- Holds the upright intermediate shaft of a two-stage belt drive, and slides to tension the belts.
- Datum: shaft axis, and the machined pads it stands on as height 0.
- Pads: four M5 threads at ±30 along the belts and ±43 across, in a pocket 99 wide.
- Two bearings 12 × 32 × 10, their lower faces at 2 and 42, with a 31.9 mm sleeve between the outer rings. Bearings and sleeve go in from above; the outer rings must be clamped.
- From below, a turning pulley neck of 18 meets the lower bearing; the pulley's hub of 22 reaches up to height 1.
- Loads: 560 N on the lower bearing, about 300 N the other way on the upper.
- It needs at least 2 mm of slide either way. On both sides, along the belts, a 4 mm motor plate stands on the same pads, its near edge 67 to 69 from the shaft axis; fitters must set the tension finely against these plates.
- 500 robots a year, one each.

Both bearings should sit in one bore, cut in one pass, so that they line up. The holder is milled from solid 6061: a tower 52 mm in diameter and 51.6 high, on a foot 82 × 98 × 8 mm. The foot leaves 0.5 mm on each side of the pocket, which also guides it.

The 32 mm bore goes down to a lip 2 mm thick and open to 28 mm. The lip carries the lower outer ring and clears the pulley's neck, and its hub by 3 mm. A retainer on three M4 threads in the top rim clamps the stack. The stack is nominally 50 mm, but each bearing may be 0.12 mm narrow and the sleeve 0.02 mm short, which in a 50 mm bore would leave the outer rings up to 0.26 mm loose. So the rim is 0.4 mm lower, for a bore 49.6 ± 0.05 mm deep above the lip; the stack then always stands at least 0.09 mm proud. The 10 mm wall leaves 3 mm on either side of these threads.

Four slots in the foot give 2.5 mm of slide either way round M5 screws.

For fine setting, an M4 thread enters each end of the foot, 16 mm deep. A jack screw in it pushes against the neighbouring plate: one moves the holder, the other moves the motor beyond. The thread's axis is level with the plate's top, so the screw's 7 mm hexagon head points outward, and its lower half bears on the plate's edge. A casting would save chips, but at 500 a year it would need a pattern and still the same milling of bore, foot and threads.

The model, in build123d:

```python
"""Bearing holder."""

import math
from build123d import *

LEAD_IN = 0.5
PITCH = {3: 0.5, 4: 0.7, 5: 0.8, 6: 1, 8: 1.25, 12: 1.75, 20: 1, 32: 1.5}
CLEARANCE = {3: 3.4, 4: 4.5, 5: 5.5, 6: 6.6, 8: 9, 12: 13.5}  # ISO 273
DRILL_POINT = 140
PAD_Y = 43
BEARING_D = 32
BEARING_W = 10
SPACER_L = 30
LIP_D = 28
LIP_T = 2
HOLDER_FOOT_T, HOLDER_D, RETAINER_PCD, RETAINER_THREAD = 8, 52, 42, 9.5
RIM_DROP = 0.4  # the rim stays below the narrowest stack, so the retainer always clamps it; the bore is 49.6 +/- 0.05 deep above the lip
HOLDER_H = LIP_T + 2 * BEARING_W + SPACER_L - RIM_DROP
HOLDER_MOUNT = dict(length=82, pitch=60)
MOUNT_W = 98
MOUNT_R = 6
TENSION = 5
JACK_Z = 4
JACK_THREAD = 16
LOW = (Align.CENTER, Align.CENTER, Align.MIN)


def tan(degrees):
    return math.tan(math.radians(degrees))


def polar(r, degrees):
    return r * math.cos(math.radians(degrees)), r * math.sin(math.radians(degrees))


def circle_of(pcd, count, start=0):
    return [polar(pcd / 2, start + 360 * k / count) for k in range(count)]


def mount_screws(mount):
    return [(i * mount["pitch"] / 2, j * PAD_Y) for i in (-1, 1) for j in (-1, 1)]


HOLDER_JACKS = [Pos(i * HOLDER_MOUNT["length"] / 2, 0, JACK_Z) * Rot(0, i * 90, 0) for i in (-1, 1)]


def drill(*points):
    """A hole of one half section, down from each location."""
    rim = Wire.make_polygon([(r, 0, z) for r, z in ((0, points[0][1]), *points)])
    add(Solid.revolve(Face(rim), 360, Axis.Z), mode=Mode.SUBTRACT)


def tap_drill(size):
    return round(size - PITCH[size] + 0.01, 1)


def tap_drill_depth(size, depth):
    return depth + 2 * PITCH[size]


def plain_hole(d, depth):
    drill((d / 2, 0), (d / 2, -depth), (0, -depth))


def seat(d, depth):
    """A bore with its lead-in."""
    drill((d / 2 + LEAD_IN, 0), (d / 2, -LEAD_IN), (d / 2, -depth), (0, -depth))


def tapped_hole(size, depth):
    """A blind thread, with its deeper tap drill."""
    core, floor = tap_drill(size) / 2, tap_drill_depth(size, depth)
    drill((size / 2, 0), (size / 2, -depth), (core, -depth), (core, -floor), (0, -floor - core / tan(DRILL_POINT / 2)))


def from_above(z, points=((0, 0),)):
    return Locations(*[Pos(x, y, z) for x, y in points])


def mount_outline(mount):
    """The slotted foot that a motor or the intermediate shaft slides on, to tension its belt."""
    with BuildSketch() as outline:
        RectangleRounded(mount["length"], MOUNT_W, MOUNT_R)
        with Locations(*mount_screws(mount)):
            SlotCenterToCenter(TENSION, CLEARANCE[5], mode=Mode.SUBTRACT)
    return outline.sketch


with BuildPart() as holder:
    extrude(mount_outline(HOLDER_MOUNT), HOLDER_FOOT_T)
    Cylinder(HOLDER_D / 2, HOLDER_H, align=LOW)
    with from_above(HOLDER_H):
        seat(BEARING_D, HOLDER_H - LIP_T)
        plain_hole(LIP_D, HOLDER_H)
    with from_above(HOLDER_H, circle_of(RETAINER_PCD, 3)):
        tapped_hole(4, RETAINER_THREAD)
    with Locations(*HOLDER_JACKS):
        tapped_hole(4, JACK_THREAD)

result = holder.part
```
